An exoskeleton's waist belt is held to the back frame at two points. At each, an M5 cap screw passes through the webbing into a block behind it. Design what goes between screw head and webbing. Two a year.

- Webbing: 2 mm thick, 50 wide, with an 8.2 mm hole.
- Screw head: 8.5 mm across, 5 high.
- Over it lies a 12 mm foam pad with a 31 mm hole; the wearer's back must not feel metal.
- Pull along the belt: 265 N at each point, in any direction.
- The hole must not tear or fray against the thread.

A screw head alone would press on a ring barely wider than the hole and soon pull through. A 30 mm flange spreads the clamping over most of the belt's width and still drops into the pad's 31 mm hole. With 2 mm of flange and 5 of head, the metal lies 5 mm below the foam's surface while nothing presses on it. The wearer's back squeezes the foam and bulges a little into the hole, so the pad must be a firm closed-cell foam that gives no more than 2 mm under him; a soft one would let him feel the screw.

A spigot of 8 mm fills the hole in the webbing and keeps it off the thread. It is 1.5 mm long, less than the webbing's 2, so the flange bears on the belt before the spigot touches the block. Friction under the flange then carries most of the 265 N, and the spigot takes the rest.

The bore is 5.5 mm for the M5 screw, which leaves 1.25 mm of wall in the spigot. All of this is round, so it is turned and parted off 6061 bar. The flange's lower rim is rounded to 0.5 mm, because a sharp corner there would cut into the webbing as the belt pulls.

The model, in CadQuery:

```python
"""Belt washer. Its flange lies on z = 0, with the spigot below"""

import cadquery as cq

BELT_WASHER, BELT_SPIGOT, BELT_BORE = (30, 2), (8, 1.5), 5.5  # diameter and length; the spigot is shorter than the webbing is thick, so the flange clamps it
BELT_RIM = 0.5  # radius of the flange's lower rim, which a sharp corner would press into the webbing

(flange, thickness), (spigot, length) = BELT_WASHER, BELT_SPIGOT
washer = (
    cq.Workplane("XY")
    .circle(flange / 2)
    .extrude(thickness)
    .faces("<Z")
    .edges()
    .fillet(BELT_RIM)
    .faces("<Z")
    .workplane()
    .circle(spigot / 2)
    .extrude(length)
    .faces("<Z")
    .workplane()
    .hole(BELT_BORE)
)

result = washer
```
